On the tail of a motor shaft, this part sets the distance from the rear bearing to the resolver's rotor, so that the rotor lies level with its stator. From the bearing's rear face, the resolver's rotor (10 mm bore, 20 mm outside) must start at 5.15 mm; the shaft there is 9.98 mm, the bearing's inner ring spans 12 to 17.1 mm, and a fixed shim with a 20.2 mm bore surrounds the part. An M4 screw at the shaft's end clamps the whole row, everything turns at 4,000 rpm, and the resolver measures with a weak 10 kHz field that stray magnetism would disturb; 1,500 a year.

The length is settled by the neighbours: 5.15 mm, with both faces square, because they pass the screw's clamping force and keep the resolver's rotor from wobbling.

The outside is free between limits. At 15 mm it rests on the bearing's inner ring only, stays inside that ring's 17.1 mm edge and clears the fixed shim by 2.6 mm all round. The 10 mm bore slides over the 9.98 mm shaft and centres the ring.

Ordinary steel would lead more stray flux from the motor along the shaft into the resolver. Stainless 303 is practically non-magnetic, cuts freely and is hard enough for the clamped faces; plastic would creep and let the screw go slack. The ring is turned from 16 mm bar, its bore reamed, its edges broken by 0.3 mm, and then tumbled so that no burr holds it off the bearing.

CAD program (CadQuery, mm):

```python
"""Resolver spacer."""

import cadquery as cq

EDGE = 0.3
REAR_BEARING = (12, 28, 8, 17.1)  # 6001-2RS C3, floating
REAR_BEARING_AT = 5
WALL_REAR = 22
RESOLVER_FLANGE = 4
RESOLVER_BORE = 10
RESOLVER_PROUD = 0.15  # the flange stands above the wall, by 0.06 at the worst, so that the clamps always press on it first
RESOLVER_AT = WALL_REAR + RESOLVER_PROUD - RESOLVER_FLANGE
SPACER_D, SPACER_L = 15, RESOLVER_AT - REAR_BEARING_AT - REAR_BEARING[2]
outside = SPACER_D
bore = RESOLVER_BORE
width = SPACER_L
edge = EDGE

ring = (
    cq.Workplane("XY")
    .circle(outside / 2)
    .circle(bore / 2)
    .extrude(width)
    .edges("%CIRCLE")
    .chamfer(edge)
)

result = ring
```
